One handle does two jobs on this can opener: level, it turns the wheel; upright, it holds the knife open. Datum: the 6 mm rivet that joins it to the top of a 12 mm upright arbor. The arbor's end is a half ball about the rivet.

Round the arbor sits a hard washer, 26.5 mm across. With the handle level, its face is 11 mm below the datum, pushed up by 325 N and stiffening by 72 N per mm. Upright, the handle must hold it 3 mm lower. It can go down 4.5 mm at most. The handle must stay in either position by itself and stop there.

The opener's body ends 21 mm below the datum. A knob 46 mm across turns on a stud with an 8 mm tail, peened underneath to 11 mm. Knob included, stay within 200 mm of the arbor's axis.

Torque: 5 N m, with at most 50 N at the knob. The hand may lean on it with 100 N. 4,000 a year; washed.

At a radius of 155 mm, 5 N m takes just under 33 N, and the knob sweeps 178 mm.

The hub itself is the cam. Its underside lies 11 mm from the rivet, its back 14.2 at the foot. The corner between them has a 6.5 mm radius and stands 15.3 mm out. The washer is thus pushed 4.3 mm down on the way, within its 4.5, and the handle snaps past centre into either position.

Upright, the back's draft and the slot's play leave 14.0 mm where it bears, so the washer is held 3.0 mm lower. A back at 14 mm with a 6 mm corner would hold it only 2.8 mm lower; at 14.2 mm, that corner would use up the washer's 4.5 mm on the way.

A 12.3 mm slot straddles the arbor. Its front wall stops the handle just below level, and a lip at the back stops it upright.

The shape suits a die-casting in A380, powder-coated with the holes, the slot and the cam's faces masked: the washer would scrape the coat off the cam, and in the slot it would take up most of the play. The arm is 12 mm deep and cored from below to a channel with a 4 mm top, so the walls stay even and the top is smooth. Outside draft is 1 degree. The arm drops 17 mm to the eye, where a pocket hides the peened stud.

CAD program (FreeCAD, mm):

```python
"""Crank."""

import FreeCAD as App
import Part
from FreeCAD import Vector
from math import atan2, cos, hypot, radians, sin, sqrt, tan

DRAFT = 1
SLOPE = tan(radians(DRAFT))
RIVET_PLAY = 0.1
ARBOR_D = 12
CRANK_R = 155
CRANK_PIN = 6
CAM_LOW = 11
CAM_HIGH = 14.2  # at the foot; draft and the slot's play leave 14.0 where it bears upright
CAM_CORNER = 6.5
CRANK_TOP, HUB_FRONT, ARM_T, ARM_DROP, ARM_BEND, EYE_R, CRANK_EDGE = 16.5, 15.5, 12, 17, (24.5, 105), 10.5, 1.5
CROWN_Z, CROWN_STEP = 11.5, 0.7  # the hub's top is stepped in
HUB_HALF, ARM_HALF, CRANK_WALL, CRANK_SLOT, CORE_DRAFT = 12, 7.5, 4, ARBOR_D + 0.3, 2
STOP_WALL, STOP_PLAY, EYE_T, EYE_POCKET = 6.5, 0.15, 6.8, 13.5
HEEL_X, HEEL_RISE = 4.5, 1  # the underside rises toward the front, so that a hand that leans on the crank pushes the washer only 0.2 mm further from the rivet
EYE_Z = CRANK_TOP - ARM_DROP
CRANK_LOW, CRANK_END = EYE_Z - ARM_T - 1, CRANK_R + 3 * EYE_R
TAIL_D = 8


def line(start, end):
    return Part.LineSegment(start, end).toShape()


def arc(start, middle, end):
    return Part.Arc(start, middle, end).toShape()


def rounded(corners):
    """A closed wire around the corners, each given as a point and its radius."""
    rounds = []
    for i, (corner, radius) in enumerate(corners):
        back = (corners[i - 1][0] - corner).normalize()
        ahead = (corners[(i + 1) % len(corners)][0] - corner).normalize()
        half = back.getAngle(ahead) / 2
        reach = radius / tan(half)
        middle = corner + (back + ahead).normalize() * (radius / sin(half) - radius)
        rounds.append((corner + back * reach, middle, corner + ahead * reach))
    edges = []
    for i, (start, middle, end) in enumerate(rounds):
        before = rounds[i - 1][2]
        if before.distanceToPoint(start) > 1e-6:
            edges.append(line(before, start))
        if start.distanceToPoint(end) > 1e-6:
            edges.append(arc(start, middle, end))
    return Part.Wire(edges)


def upright(corners, y):
    """A face at the given y, from corners (x, z, radius)."""
    return Part.Face(rounded([(Vector(x, y, z), radius) for x, z, radius in corners]))


def rectangle(x, length, width, z):
    """A level rectangle that starts at x and is centred across the crank."""
    return Part.makePolygon([
        Vector(x, -width / 2, z), Vector(x + length, -width / 2, z),
        Vector(x + length, width / 2, z), Vector(x, width / 2, z), Vector(x, -width / 2, z),
    ])


def arm_line(z):
    """The corners of the arm's S-curve, starting level at height z."""
    start, end = ARM_BEND
    run, drop = (end - start) / 2, ARM_DROP / 2
    angle, chord = atan2(drop, run), hypot(run, drop)
    reach, radius = chord / (2 * cos(angle)), chord / (2 * sin(angle))
    return [(start + reach, z, radius), (end - reach, z - ARM_DROP, radius)]


def crank_side():
    under = CRANK_TOP - ARM_T
    top_back = (-CAM_HIGH + (CRANK_TOP + CAM_LOW) * SLOPE, CRANK_TOP)
    low_back = (-CAM_HIGH, -CAM_LOW)
    low_front = (HUB_FRONT - 0.5, HEEL_RISE - CAM_LOW)
    top_front = (HUB_FRONT, under)
    side = upright(
        [(*top_back, 2.5)]
        + arm_line(CRANK_TOP)
        + [(CRANK_END, EYE_Z, 0), (CRANK_END, EYE_Z - ARM_T, 0)]
        + arm_line(under)[::-1]
        + [(*top_front, 8.5), (*low_front, 2), (HEEL_X, -CAM_LOW, 20), (*low_back, CAM_CORNER)],
        2 * HUB_HALF,
    )
    return side.extrude(Vector(0, -4 * HUB_HALF, 0))


def crank_plan(z):
    """The drafted outline at height z, with rounds of 8 mm at its foot."""
    half = HUB_HALF - (CRANK_LOW + CRANK_PIN) * SLOPE
    inset = (z - CRANK_LOW) * SLOPE
    inner, outer = 8 - inset, 8 + inset
    hub, eye, up = Vector(HUB_HALF, half, 0), Vector(CRANK_R, 0, 0), Vector(0, 1, 0)
    along = (Vector(CRANK_R, ARM_HALF, 0) - hub).normalize()
    out = Vector(-along.y, along.x, 0)

    # centres of the rounds at the hub and at the neck of the eye
    shoulder = hub - Vector(8 * tan(atan2(out.x, out.y) / 2), 8, 0)
    rise = (hub - eye).dot(out) + 8
    neck = eye + out * rise - along * sqrt((EYE_R + 8) ** 2 - rise ** 2)
    to_eye = (eye - neck).normalize()

    flank = [
        Vector(-2 * CAM_HIGH, half - inset, 0),
        shoulder + up * inner,
        shoulder + (up + out).normalize() * inner,
        shoulder + out * inner,
        neck - out * outer,
        neck + (to_eye - out).normalize() * outer,
        neck + to_eye * outer,
    ]
    p = [Vector(v.x, -v.y, z) for v in flank]
    p.append(Vector(CRANK_R + EYE_R - inset, 0, z))
    p += [Vector(v.x, v.y, z) for v in reversed(flank)]
    return Part.Wire([
        line(p[0], p[1]),
        arc(p[1], p[2], p[3]),
        line(p[3], p[4]),
        arc(p[4], p[5], p[6]),
        arc(p[6], p[7], p[8]),
        arc(p[8], p[9], p[10]),
        line(p[10], p[11]),
        arc(p[11], p[12], p[13]),
        line(p[13], p[14]),
        line(p[14], p[0]),
    ])


def crank_blank():
    """The crank's outside, drafted upward from its underside."""
    drafted = Part.makeLoft([crank_plan(CRANK_LOW), crank_plan(CRANK_TOP + 1)], True, True)
    crank = crank_side().common(drafted)
    # the fillet runs on along the tangent edges, all around both sides
    rim = [
        e for e in crank.Edges
        if e.BoundBox.ZMin > CRANK_TOP - 0.01 and e.BoundBox.XLength > 0.01
    ]
    crank = crank.makeFillet(CRANK_EDGE, rim)

    back = CROWN_STEP - CAM_HIGH + (CROWN_Z + CAM_LOW) * SLOPE
    inner = HUB_HALF - (CROWN_Z + CRANK_PIN) * SLOPE - CROWN_STEP
    spread = 2 * CRANK_TOP * SLOPE
    crown = Part.makeLoft([
        rectangle(-2 * CAM_HIGH, 4 * CAM_HIGH, 4 * HUB_HALF, CROWN_Z),
        rectangle(-2 * CAM_HIGH - spread / 2, 4 * CAM_HIGH + spread, 4 * HUB_HALF + spread, CROWN_Z + CRANK_TOP),
    ], True, True)
    kept = Part.makeLoft([
        rectangle(back, CRANK_R, 2 * inner, CROWN_Z),
        rectangle(back + spread / 2, CRANK_R - spread, 2 * inner - spread, CROWN_Z + CRANK_TOP),
    ], True, True)
    return crank.cut(crown.cut(kept))


def crank_hollows():
    """Cored from below: the channel in the arm, the slot for the arbor and the pocket in the eye"""
    low, roof, lean = CRANK_LOW, CRANK_TOP - CRANK_WALL, tan(radians(CORE_DRAFT))
    near, end, lip, stop = ARBOR_D / 2 + STOP_WALL, CRANK_R - EYE_R, CRANK_WALL - CAM_HIGH, ARBOR_D / 2 + STOP_PLAY

    def half_plan(z):
        """Half of the channel's outline at height z."""
        inset = (z - low) * lean
        narrowing = ((HUB_HALF - 3.5) - (ARM_HALF - 3)) / (end - near)
        shift = inset * hypot(1, narrowing)
        first, last = near + inset, end - inset
        return rounded([
            (Vector(first, 0, z), 0),
            (Vector(last, 0, z), 0),
            (Vector(last, HUB_HALF - 3.5 - narrowing * (last - near) - shift, z), 3.5 - inset),
            (Vector(first, HUB_HALF - 3.5 - narrowing * (first - near) - shift, z), 3.5 - inset),
        ])

    below_roof = upright(
        [(0, roof, 0)] + arm_line(roof) + [(CRANK_END, roof - ARM_DROP, 0), (CRANK_END, low, 0), (0, low, 0)],
        HUB_HALF,
    ).extrude(Vector(0, -2 * HUB_HALF, 0))
    half = Part.makeLoft([half_plan(low), half_plan(CRANK_TOP)], True, True)
    channel = half.fuse(half.mirror(Vector(0, 0, 0), Vector(0, 1, 0))).removeSplitter()
    channel = channel.common(below_roof).removeSplitter()
    channel = channel.makeFillet(1.2, [
        e for e in channel.Edges
        if e.BoundBox.XLength > 10 and e.BoundBox.ZMin > low + 1
    ])

    # its front wall stops the crank just below level, the lip at its back stops it upright
    profile = upright([
        (-2 * CAM_HIGH, low, 0), (stop - low * lean, low, 0), (stop - roof * lean, roof, 1.5),
        (lip + 0.5, roof, 1.5), (lip, stop, 0), (-2 * CAM_HIGH, stop, 0),
    ], HUB_HALF)
    wide, narrow = CRANK_SLOT / 2 - low * lean, CRANK_SLOT / 2 - roof * lean
    across = Part.Face(rounded([
        (Vector(-2 * CAM_HIGH, -wide, low), 0),
        (Vector(-2 * CAM_HIGH, wide, low), 0),
        (Vector(-2 * CAM_HIGH, narrow, roof), 1),
        (Vector(-2 * CAM_HIGH, -narrow, roof), 1),
    ]))
    slot = profile.extrude(Vector(0, -2 * HUB_HALF, 0)).common(across.extrude(Vector(4 * CAM_HIGH, 0, 0)))

    cone = Part.makeCone(EYE_POCKET / 2 + 0.5, EYE_POCKET / 2, EYE_Z - EYE_T - low, Vector(CRANK_R, 0, low))
    pocket = cone.makeFillet(0.8, [e for e in cone.Edges if e.BoundBox.ZMin > low + 1])
    return channel.multiFuse([slot, pocket])


pin_hole = Part.makeCylinder(
    (CRANK_PIN + RIVET_PLAY) / 2, 4 * HUB_HALF, Vector(0, -2 * HUB_HALF, 0), Vector(0, 1, 0)
)
tail_hole = Part.makeCylinder(
    (TAIL_D + RIVET_PLAY) / 2, CRANK_TOP - CRANK_LOW, Vector(CRANK_R, 0, CRANK_LOW)
)

result = crank_blank().cut(crank_hollows()).cut(pin_hole).cut(tail_hole).removeSplitter()
Part.show(result)
```
